This plate takes the pull of two sprung screws at one end of a processor heat sink and passes it to a vapour chamber and the fins above; 40,000 are needed a year. Measured from the sink's centre and the top of the chamber's lid, the lid is 70 x 61 mm with 3 mm corners, its 74 x 65 mm rim lies 1.75 mm down, and the fins' feet lie level with the lid and run out to x = 47 mm, but only to 38 mm beside the screws. The screws have 4.5 mm shanks at x = 42.5, y = ±24 mm, each with a 7 mm spring above the plate and a 7 mm clip below, and each presses down with up to 58 N. A 2.5 mm fill tube leaves the lid's long side at x = 0, the plate may reach y = ±36 mm, and the nickel-plated copper chamber must never pass 180 °C.

The plate has to fit a 1.75 mm step between rim and feet. At 1.5 mm thick it leaves 0.25 mm in all for low-melting solder on both faces, so the plate cannot lift the fins off the lid.

The screws pull 5.5 mm outside the rim. If only 15 mm of width carries one, the stress is 58 × 5.5 / (15 × 1.5² / 6) = 57 MPa, which DC01 steel takes easily.

The outline is a U. Its end bar runs from x = 35.25 to 46.5 mm, and two arms, 4.75 mm wide, follow the lid's long sides and lie on the rim. They stop at x = 15.5 mm, well clear of the fill tube. The inner edge leaves 0.25 mm of play around the lid and laps the rim by 1.75 mm.

The 5 mm holes give the shanks 0.25 mm all round and leave 1.5 mm of metal to the outer edge. A flat part with rounded corners can be pierced and blanked from strip, then tumbled and nickel plated for soldering.

The model, in FreeCAD:

```python
"""Mounting plate. The plate of the +x end, about the sink's middle; its arms reach along the chamber's lid.
Its top face lies on z = 0, which is 0.15 mm below the lid's top in the sink."""

import FreeCAD as App
import Part
from FreeCAD import Vector

WIDTH = 71
PLATE_T, PLATE_END, PLATE_GAP, PLATE_R, ARM_R = 1.5, 46.5, 31, 3, 1.5
SCREW_X, SCREW_Y = 42.5, 24                             # 85 x 48, the server maker's own pattern
HOLE_D = 5
LID_L, LID_W, LID_R = 70, 61, 3
SEAT_PLAY = 0.25
SEAT_X, SEAT_Y = LID_L / 2 + SEAT_PLAY, LID_W / 2 + SEAT_PLAY
HALF_PLATE = [(SEAT_X, SEAT_Y, LID_R + SEAT_PLAY), (PLATE_GAP / 2, SEAT_Y, ARM_R),
              (PLATE_GAP / 2, WIDTH / 2, ARM_R), (PLATE_END, WIDTH / 2, PLATE_R)]       # x, y, corner radius
PLATE_OUTLINE = HALF_PLATE + [(x, -y, r) for x, y, r in reversed(HALF_PLATE)]

points = [Vector(x, y, -PLATE_T) for x, y, _ in PLATE_OUTLINE]
part = Part.Face(Part.makePolygon(points + points[:1])).extrude(Vector(0, 0, PLATE_T))
for x, y, r in PLATE_OUTLINE:
    middle = Vector(x, y, -PLATE_T / 2)
    corner = min(part.Edges, key=lambda edge: edge.CenterOfMass.distanceToPoint(middle))
    part = part.makeFillet(r, [corner])

holes = [Part.makeCylinder(HOLE_D / 2, PLATE_T + 2, Vector(SCREW_X, y, -PLATE_T - 1))
         for y in (-SCREW_Y, SCREW_Y)]
result = part.cut(holes)
Part.show(result)
```
